The robot drives and brakes through two of these on hotel floors, carpet and lift sills of 10 mm, so 6,000 are needed a year. Rolling diameter is 140.

Take the tyre's middle plane as datum. The aluminium hub is 120 across at 18 inboard and narrows by 1 degree a side to its outer face, 22 outboard. From 18 to 22 inboard lies a separate cover, also 120 across, which must come off without touching the tyre. The wheel arch is 150 long and its inner edge is 28 inboard of the datum.

Each tyre carries 230 N. The brake gives 4 N m and the motor can peak at 15 N m. It should run quietly and leave no sharp edge to climb a sill with.

Braking asks 4 N m / 0.07 m = 57 N from 230 N of load, a friction of at least 0.25, so grip comes first and I choose natural rubber. It is compression-moulded, parted round the middle of the tread, and bonded to the hub over a 36 mm width. The peak torque puts about 0.02 N/mm² on that bond, so no ribs or keys are needed.

The section is 10 thick on the hub and 44 wide. Its tread corners are rounded by 7, which leaves a flat of 30 and lets the tyre roll onto a sill at an angle. Beyond the bond both flanks slope away from the hub, from about 60 to 62 radius. That gives the cover a free edge. The tyre keeps 6 mm from the arch's inner edge.

The part in CadQuery (millimetres):

```python
"""Tyre."""

import math
import cadquery as cq

DRAFT = 1
TYRE_D = 140
TYRE_W = 44
HUB_D = 120
HUB_Z0 = -18


def tan(degrees):
    return math.tan(math.radians(degrees))


def rim_radius(z):
    return HUB_D / 2 - (z - HUB_Z0) * tan(DRAFT)


half, tread = TYRE_W / 2, TYRE_D / 2
tyre = (
    cq.Workplane("XZ")
    .polyline([
        (rim_radius(HUB_Z0), HUB_Z0),
        (HUB_D / 2 + 2, -half),
        (tread, -half),
        (tread, half),
        (HUB_D / 2 + 2, half),
        (rim_radius(-HUB_Z0), -HUB_Z0),
    ])
    .close()
    .revolve(360, (0, 0, 0), (0, 1, 0))
    .edges(cq.selectors.RadiusNthSelector(-1))
    .fillet(7)
)

result = tyre
```
